Output of a planetary gearhead, carrying a robot's wheel and driven by three planets. Datum: the stop for the wheel's hub; positive toward the gears.
- Hub: bore 12 H7, -20.3 to 0, with a 4 × 4 × 12 key to DIN 6885 at -13.5 to -1.5. The shaft must not show in front.
- Two ball bearings, 15 × 28 × 7, at +3 to +10 and +13 to +20. Their outer rings bear on a rib between them; the shaft must be held both ways.
- Planet pins: three, at radius 10.7, pressed 4.8 mm deep into 5 H7 holes up to their collars at +26.7.
- Ring gear tips: 32.8 mm in diameter.
- Loads: 6 Nm; 63 N across the shaft at -17.
- Low play matters. 300 a year.

A separate planet carrier would need a joint for 6 Nm, which could add play of its own. So the carrier is the shaft's head, 31 mm across and 5 thick, with 0.9 mm of air inside the ring gear. The whole is turned from 42CrMo4, and both seats are ground.

The 11.99 mm nose ends inside the hub. Even counted as the 9.5 mm left under the keyway, it sees 36 MPa at 6 Nm. The step to the 15.005 mm journal is the hub's stop.

An 18 mm collar, 1.7 long, bears on the rear bearing's inner ring only and keeps the head off the outer one. In front of the other bearing a 14.3 mm groove takes a standard circlip. Collar and circlip hold the shaft both ways against the rib.

The pin holes go right through the head. The reamer runs 1 mm further and nicks the collar's edge, which does no harm there.

CAD program (CadQuery, mm):

```python
"""Output shaft. The hub's stop, the brief's datum, lies at z = 17 here; z grows toward the gears."""

import cadquery as cq

JOURNAL_PRESS = 0.005  # k5
SLIP = 0.01
EDGE = 0.3
LEAD_IN = 0.5
OUTPUT_BEARING = (15, 28, 7)  # 6902
HUB_BACK = 17
SHAFT_D = 12
KEY_W, KEY_L, KEY_Z = 4, 12, 9.5  # DIN 6885 A 4 x 4 x 12
KEY_FLOOR = 3.5
PILOT_Z = 20
FLANGE_BACK = 35
SPIGOT_L = 2
PLANETS = 3
PLANET_AXIS = 10.7
PIN_D = 5
CARRIER_D, CARRIER_T, REAM_RUNOUT = 31, 5, 1
JOURNAL_BACK = FLANGE_BACK + SPIGOT_L
OUTPUT_COLLAR_D, OUTPUT_COLLAR_L = 18, 1.7
OUTPUT_HEAD_Z = JOURNAL_BACK + OUTPUT_COLLAR_L
SHAFT_TIP = 1.5
CLIP_GROOVE_D = 14.3
CLIP_GROOVE_W = 1.1


def key_outline():
    plane = cq.Plane(origin=(KEY_FLOOR, 0, KEY_Z), xDir=(0, 0, 1), normal=(1, 0, 0))
    return cq.Workplane(plane).slot2D(KEY_L, KEY_W)


nose, journal, head_back = SHAFT_D - SLIP, OUTPUT_BEARING[0] + JOURNAL_PRESS, OUTPUT_HEAD_Z + CARRIER_T
profile = [
    (0, SHAFT_TIP),
    (nose / 2 - LEAD_IN, SHAFT_TIP),
    (nose / 2, SHAFT_TIP + LEAD_IN),  # 12 h6
    (nose / 2, HUB_BACK),
    (journal / 2 - LEAD_IN, HUB_BACK),
    (journal / 2, HUB_BACK + LEAD_IN),
    (journal / 2, PILOT_Z - CLIP_GROOVE_W),
    (CLIP_GROOVE_D / 2, PILOT_Z - CLIP_GROOVE_W),
    (CLIP_GROOVE_D / 2, PILOT_Z),
    (journal / 2, PILOT_Z),
    (journal / 2, JOURNAL_BACK),
    (OUTPUT_COLLAR_D / 2, JOURNAL_BACK),
    (OUTPUT_COLLAR_D / 2, OUTPUT_HEAD_Z),
    (CARRIER_D / 2 - LEAD_IN, OUTPUT_HEAD_Z),
    (CARRIER_D / 2, OUTPUT_HEAD_Z + LEAD_IN),
    (CARRIER_D / 2, head_back - LEAD_IN),
    (CARRIER_D / 2 - LEAD_IN, head_back),
    (0, head_back),
]

shaft = cq.Workplane("XZ").polyline(profile).close().revolve(360, (0, 0, 0), (0, 1, 0))
shaft = shaft.cut(key_outline().extrude(KEY_W))
shaft = (
    shaft.faces(">Z").workplane(origin=(0, 0, head_back))
    .polarArray(PLANET_AXIS, 0, 360, PLANETS)
    .cskHole(PIN_D, PIN_D + 2 * EDGE, 90, depth=CARRIER_T + REAM_RUNOUT)  # 5 H7
)

result = shaft
```
